The pressure regulator in a sprinkler's ABS riser is closed from below by a part that also gives its flow tube something to throttle against. Measured down from the shoulder inside the riser, a loose washer with a Ø9.6 mm hole fills the first 1.5 mm and is pushed down by a spring with up to 28 N; the socket then runs to 6 mm, widening from Ø16.9 to Ø17.1 mm. The tube is Ø9 mm, with a Ø8.2 to Ø8.8 mm edge at its end, 6.5 mm down when open and 8.3 mm when shut, and a 9 × 1.5 O-ring must seal round it against water at 4.8 bar, with surges to 12. Up to 17 L/min has to enter on the way to the tube. The part is never taken out again, and 500,000 are made a year.

Since it stays in for good, the plug is welded in by ultrasound, which wants the riser's own plastic: moulded ABS. A band of Ø17.6 by 1.9 mm overlaps the socket by 0.25 mm a side and melts into it. The part above is slimmer and guides it in. The weld has 2π × 8.55 × 1.9 = 102 mm². Even a surge's push, 1.2 × π(8.55² − 4.5²) = 199 N, is only 2 MPa.

The O-ring's gland is an open recess in the top, 2.1 mm high and Ø11.5 mm, with the washer as its lid. So the mould needs no undercut. The bore below is Ø9.5 mm.

The seat hangs under the plug on a bridge 4 mm wide. Water enters on both sides of it. The seat lies 2.3 mm below the plug, but the open tube hangs 0.5 mm into that: 1.8 mm of height round Ø9.4 mm, less the two legs, leaves about 39 mm². A small cone in the middle of the seat turns the flow up into the tube.

CAD program (CadQuery, mm):

```python
"""Seat plug. Origin on its underside. Water enters on both sides of the bridge that carries the seat."""

import cadquery as cq

LEAN = 0.1  # draft of the short faces, over their height
PLAY = 0.2  # radius of the corner at the gland's floor
SOCKET_R = 8.5
CORD, SQUEEZE, GLAND_W = 1.5, 0.17, 2.1  # O-ring 9 x 1.5, lightly squeezed so that the tube slides in it
TUBE_R = 4.5
TUBE_DROP = 0.5
TUBE_STROKE = 1.8
PLUG_H = 4.5
WELD_R, WELD_H = 8.8, 1.9  # shear band of the plug, 0.25 a side of which melts into the riser's socket
SEAT_R, SEAT_T, SEAT_CONE_R, SEAT_CONE_H, BRIDGE_L, BRIDGE_W, PLUG_BORE_R = 4.65, 1.8, 2.2, 1.2, 14, 4, 4.75
GLAND_DEPTH = CORD * (1 - SQUEEZE)
SEAT_Z = -TUBE_DROP - TUBE_STROKE

gland_r, bottom = TUBE_R + GLAND_DEPTH, SEAT_Z - SEAT_T

plug = (
    cq.Workplane("XZ")
    .polyline([
        (0, 0), (WELD_R, 0), (WELD_R, WELD_H), (SOCKET_R - LEAN / 2, WELD_H), (SOCKET_R - LEAN, PLUG_H), (0, PLUG_H)])
    .close()
    .revolve(360, (0, 0, 0), (0, 1, 0))
)
bridge = cq.Workplane("XY").rect(BRIDGE_W, BRIDGE_L).extrude(bottom, taper=2)
seat = (
    cq.Workplane("XZ")
    .polyline([(0, bottom), (SEAT_R - 2 * LEAN, bottom), (SEAT_R - LEAN, SEAT_Z), (0, SEAT_Z)])
    .close()
    .revolve(360, (0, 0, 0), (0, 1, 0))
)
bore = (
    cq.Workplane("XZ")
    .moveTo(0, SEAT_Z + SEAT_CONE_H)
    .lineTo(0.4, SEAT_Z + SEAT_CONE_H)
    .lineTo(SEAT_CONE_R, SEAT_Z)
    .lineTo(SEAT_R, SEAT_Z)
    .lineTo(PLUG_BORE_R, 0)
    .lineTo(PLUG_BORE_R, PLUG_H - GLAND_W)
    .lineTo(gland_r - PLAY, PLUG_H - GLAND_W)
    .tangentArcPoint((gland_r, PLUG_H - GLAND_W + PLAY), relative=False)
    .lineTo(gland_r, PLUG_H)
    .lineTo(0, PLUG_H)
    .close()
    .revolve(360, (0, 0, 0), (0, 1, 0))
)

result = plug.union(bridge).union(seat).cut(bore)
```
